One at each end, these hold a pneumatic drive on its side on a machine bed.

- Datums: the cap's outer face, the cap's side toward the bed, and a midline on that face.
- The cap has M5 threads 8 mm in from the side, 29 mm either side of the midline, and locating holes of 2.2 mm, 4.5 deep, 13.5 mm in and 31.5 mm either side.
- The bed has T-slots along the drive, 22.5 mm either side of the midline, for M6 screws.
- The moving slide stands out 1.5 mm beyond the cap's side.
- At one end a hose fitting, 14 mm across flats, must turn in a port 12.5 mm in and 9 mm off the midline.
- Load: 1.2 kN along the drive, either way, every stroke, and up to 29 kg of weight, when the load stands at that end.
- Up to 75 mm beyond the cap is free.
- 6,000 a year, the same part at both ends.

An angle bent from 5 mm DC01 does this with one bend. It is laser cut, drilled after bending so that the holes keep their places, and zinc plated.

The sole lies 8.6 mm below the cap's side, which leaves 7.1 mm under the moving slide. It reaches 29.5 mm out, with 6.6 mm holes at 20 mm, clear of the bend.

Braking bends the foot, and this sets its thickness. From the M5 screws to the middle of the sole's thickness is 14.1 mm: 1.2 kN × 14.1 mm over the 35.4 × 5 mm that the relief and the two screw holes leave at that height gives 115 MPa, which is still to be tested. In 4 mm steel the lever would be 14.6 mm and the stress 186 MPa, more than mild steel bears over millions of strokes.

The upright is cut away by a relief of 13 mm radius, 5.3 mm off the midline. It leaves 8.4 mm around the port's centre, and the fitting's corners need 8.1. At the other end the same foot is simply turned over.

The M5 holes have clearance, so two 2 mm dowels, pressed into 1.98 mm holes, locate the foot. They have 1.5 mm of steel to the edge.

CAD program (CadQuery, mm):

```python
"""Foot. X points up, away from the bed, from the cap's side; Y across from the midline; Z out from the cap's outer face."""

from math import radians, sin, tan
import cadquery as cq

FOOT_MID = 37
FOOT_PITCH = 58
PIN_PITCH = 63
PIN_IN = 13.5
FOOT_IN = FOOT_MID - FOOT_PITCH / 2
FOOT_W, FOOT_T, FOOT_R, FOOT_SOLE, FOOT_TOP, FOOT_OUT, FOOT_CORNER = 68, 5, 3, -8.6, 17.3, 29.5, 3
RELIEF_AT, RELIEF_R, RELIEF_FLARE, RELIEF_BLEND = (2.2, 5.3), 13, 20, 5
SOLE_HOLE, SOLE_PITCH, SOLE_HOLE_OUT = 6.6, 45, 20
M5_HOLE = 5.5
FOOT_PIN_D = 2
FOOT_PIN_PRESS = 0.02  # interference of the dowels in their holes

flare, (bottom, off) = radians(RELIEF_FLARE), RELIEF_AT
apex = bottom + RELIEF_R - RELIEF_R / sin(flare)
mouth = (FOOT_TOP - apex) * tan(flare)
relief = (
    cq.Workplane("XY")
    .polyline([(apex, off), (FOOT_TOP, off - mouth), (FOOT_TOP, off + mouth)])
    .close()
    .extrude(FOOT_T)
    .edges("<X")
    .fillet(RELIEF_R)
)

inner = FOOT_SOLE + FOOT_T
foot = (
    cq.Workplane("XZ")
    .moveTo(FOOT_TOP, 0)
    .lineTo(FOOT_TOP, FOOT_T)
    .lineTo(inner + FOOT_R, FOOT_T)
    .tangentArcPoint((inner, FOOT_T + FOOT_R), relative=False)
    .lineTo(inner, FOOT_OUT)
    .lineTo(FOOT_SOLE, FOOT_OUT)
    .lineTo(FOOT_SOLE, FOOT_R + FOOT_T)
    .tangentArcPoint((FOOT_SOLE + FOOT_R + FOOT_T, 0), relative=False)
    .close()
    .extrude(FOOT_W / 2, both=True)
)
foot = foot.edges("|X and >Z").fillet(FOOT_CORNER)
foot = foot.edges("|Z and >X and (<Y or >Y)").fillet(FOOT_CORNER)

# The relief in the upright's edge, its mouth blended
foot = (
    foot.cut(relief)
    .edges("|Z")
    .edges(
        cq.selectors.BoxSelector(
            (FOOT_TOP - 1, off - mouth - 1, -1),
            (FOOT_TOP + 1, off + mouth + 1, FOOT_T + 1),
        )
    )
    .fillet(RELIEF_BLEND)
)

# Screw and dowel holes through the upright, screw holes through the sole
upright_face = cq.Workplane("XY", origin=(0, 0, FOOT_T))
sole_face = cq.Workplane("YZ", origin=(inner, 0, 0))
foot = (
    foot.copyWorkplane(upright_face)
    .pushPoints([(FOOT_IN, s * FOOT_PITCH / 2) for s in (-1, 1)])
    .hole(M5_HOLE, FOOT_T + 1)
    .copyWorkplane(upright_face)
    .pushPoints([(PIN_IN, s * PIN_PITCH / 2) for s in (-1, 1)])
    .hole(FOOT_PIN_D - FOOT_PIN_PRESS, FOOT_T + 1)
    .copyWorkplane(sole_face)
    .pushPoints([(s * SOLE_PITCH / 2, SOLE_HOLE_OUT) for s in (-1, 1)])
    .hole(SOLE_HOLE, FOOT_T + 1)
)

result = foot
```
